A vacuum desiccator is closed by a transparent lid, through which it is also pumped down. Heights are from the base's sealing plane, and the axis is the base's.

- **Base:** a plain, flat, ground ring at height 0, 172 mm inside and 215 mm outside. The lid slides on and off sideways. Worn bases may touch only near the outer edge.
- **Stopcock:** an upright ground cone on the axis, 24.0 mm at its upper end, 29 mm long, taper 1 in 10 on diameter. The passage below it stays at least 21 mm wide.
- **Loads:** 1 bar from outside for days; 200 N pushing the cone in; 100 N sideways at the top.
- **Handling:** lifted by one hand with slippery fingers.
- **Limits:** 95 mm high, 217 mm across, 0.8 kg.
- **Surroundings:** water, ethanol, acetone, bleach; autoclaved empty at 121 °C.
- **Quantity:** 5,000 a year.

Long vacuum, solvents and the autoclave point to borosilicate glass 3.3, kept below about 6 MPa of tension. At 5,000 a year it is pressed in one piece, annealed, drilled through the neck and ground on both joints.

A cap of 115 mm radius carries the air in compression, 0.1 × 115 / 9 = 1.3 MPa, and keeps the height to 85 mm. Its 4.5 mm wall thickens to about 8 mm at the foot, which bends when only the flange's outer edge bears.

The 10 mm flange has a plain land from 172 to 211 mm, with nothing below it, so it can slide on grease. The mould seam sits on the rim, clear of that face.

The socket's small end opens into a 21.1 mm throat, so the cone wedges before anything else touches. A 36.5 mm bead stiffens the mouth and gives fingers a 3.2 mm ledge. The room inside widens downward to free the plunger; the bead needs a split mould.

CAD program (CadQuery, mm):

```python
"""Lid."""

from math import radians, sqrt, tan
import cadquery as cq

HEIGHT = 85
DRAFT = 5  # degrees, on the rim and the dome's foot
FLANGE_D = 215
FLANGE_T = 10
LAND_OD = 211
LAND_ID = 172  # the ground sealing face is flat from here outward, with no groove
SEAM_Z = 4  # the mould's seam: a faint ridge at the rim's widest line
SEAM_W = 2
SEAM_H = 0.3
HEEL_R = 5  # from the sealing face up to the seam
RIM_R = 3
LIP_R = 6  # from the sealing face into the dome
CROWN_R = 115
CROWN_Z = 55  # top of the sphere
WALL = 4.5
FOOT_D = 172
FOOT_R = 3
KNUCKLE_R = 10
COVE_D = 152  # where the foot's inside meets the dome's
COVE_R = 20
COVE_DRAFT = 15  # degrees
SOCKET_D = 24
SOCKET_L = 29
TAPER = 1 / 10  # on the diameter
LEAD_IN = 0.6
THROAT_R = 5  # from the socket's small end into the dome
NECK_WALL = 3.5
NECK_R = 5
BEAD_D = 36.5
BEAD_H = 9.5
BEAD_TOP_R = 2.5
BEAD_UNDER_R = 2
BEAD_ROOT_R = 0.8
LEAN = tan(radians(DRAFT))
BEAD_Z = HEIGHT - BEAD_H
MOUTH_Z = HEIGHT - LEAD_IN
SMALL_END_Z = MOUTH_Z - SOCKET_L


def socket_r(z):
    """Radius of the ground cone at height z."""
    return (SOCKET_D - TAPER * (MOUTH_Z - z)) / 2


def on_sphere(radius, r):
    """The point (r, z) on a sphere about the crown's centre."""
    return r, CROWN_Z - CROWN_R + sqrt(radius**2 - r**2)


def corner(point):
    """The sketch's corner at that point."""
    return cq.selectors.NearestToPointSelector((point[0], point[1], 0))


under_seam, over_seam = [(FLANGE_D / 2 - SEAM_H, SEAM_Z + side * SEAM_W / 2) for side in (-1, 1)]
rim = (over_seam[0] - LEAN * (FLANGE_T - over_seam[1]), FLANGE_T)
knuckle = on_sphere(CROWN_R, FOOT_D / 2)
foot = (FOOT_D / 2 + LEAN * (knuckle[1] - FLANGE_T), FLANGE_T)
neck_root = on_sphere(CROWN_R, socket_r(CROWN_Z) + NECK_WALL)
bead_root = (socket_r(BEAD_Z) + NECK_WALL, BEAD_Z)
lip = (LAND_ID / 2 - LIP_R * tan(radians(90 - COVE_DRAFT) / 2), 0)
cove = on_sphere(CROWN_R - WALL, COVE_D / 2)
small_end = (socket_r(SMALL_END_Z), SMALL_END_Z)
throat = on_sphere(CROWN_R - WALL, small_end[0])

# Flange, dome and neck
outline = (
    cq.Workplane("XY")
    .moveTo(*neck_root)
    .lineTo(*bead_root)
    .lineTo(0, BEAD_Z)
    .lineTo(0, 0)
    .lineTo(LAND_OD / 2, 0)
    .radiusArc(under_seam, -HEEL_R)
    .threePointArc((FLANGE_D / 2, SEAM_Z), over_seam)
    .lineTo(*rim)
    .lineTo(*foot)
    .lineTo(*knuckle)
    .radiusArc(neck_root, -CROWN_R)
    .close()
)
outside = (
    cq.Sketch()
    .face(outline.val())
    .vertices(corner(rim)).fillet(RIM_R).reset()
    .vertices(corner(foot)).fillet(FOOT_R).reset()
    .vertices(corner(knuckle)).fillet(KNUCKLE_R).reset()
    .vertices(corner(neck_root)).fillet(NECK_R).reset()
)
lid = cq.Workplane("XZ").placeSketch(outside).revolve(360, (0, 0, 0), (0, 1, 0))

# Bead
bead = cq.Workplane("XY", origin=(0, 0, BEAD_Z)).circle(BEAD_D / 2).extrude(BEAD_H)
lid = lid.union(bead)
lid = lid.faces(">Z").edges().fillet(BEAD_TOP_R)
lid = lid.faces("-Z").faces(">Z").edges(cq.selectors.RadiusNthSelector(-1)).fillet(BEAD_UNDER_R)
lid = lid.faces("-Z").faces(">Z").edges(cq.selectors.RadiusNthSelector(0)).fillet(BEAD_ROOT_R)

# Room under the dome, throat and socket
outline = (
    cq.Workplane("XY")
    .moveTo(*throat)
    .lineTo(*small_end)
    .lineTo(SOCKET_D / 2, MOUTH_Z)
    .lineTo(SOCKET_D / 2 + LEAD_IN, HEIGHT)
    .lineTo(0, HEIGHT)
    .lineTo(0, -WALL)
    .lineTo(LAND_OD / 2, -WALL)
    .lineTo(LAND_OD / 2, 0)
    .lineTo(*lip)
    .lineTo(*cove)
    .radiusArc(throat, WALL - CROWN_R)
    .close()
)
inside = (
    cq.Sketch()
    .face(outline.val())
    .vertices(corner(lip)).fillet(LIP_R).reset()
    .vertices(corner(cove)).fillet(COVE_R).reset()
    .vertices(corner(throat)).fillet(THROAT_R).reset()
)
lid = lid.cut(cq.Workplane("XZ").placeSketch(inside).revolve(360, (0, 0, 0), (0, 1, 0)))

result = lid
```
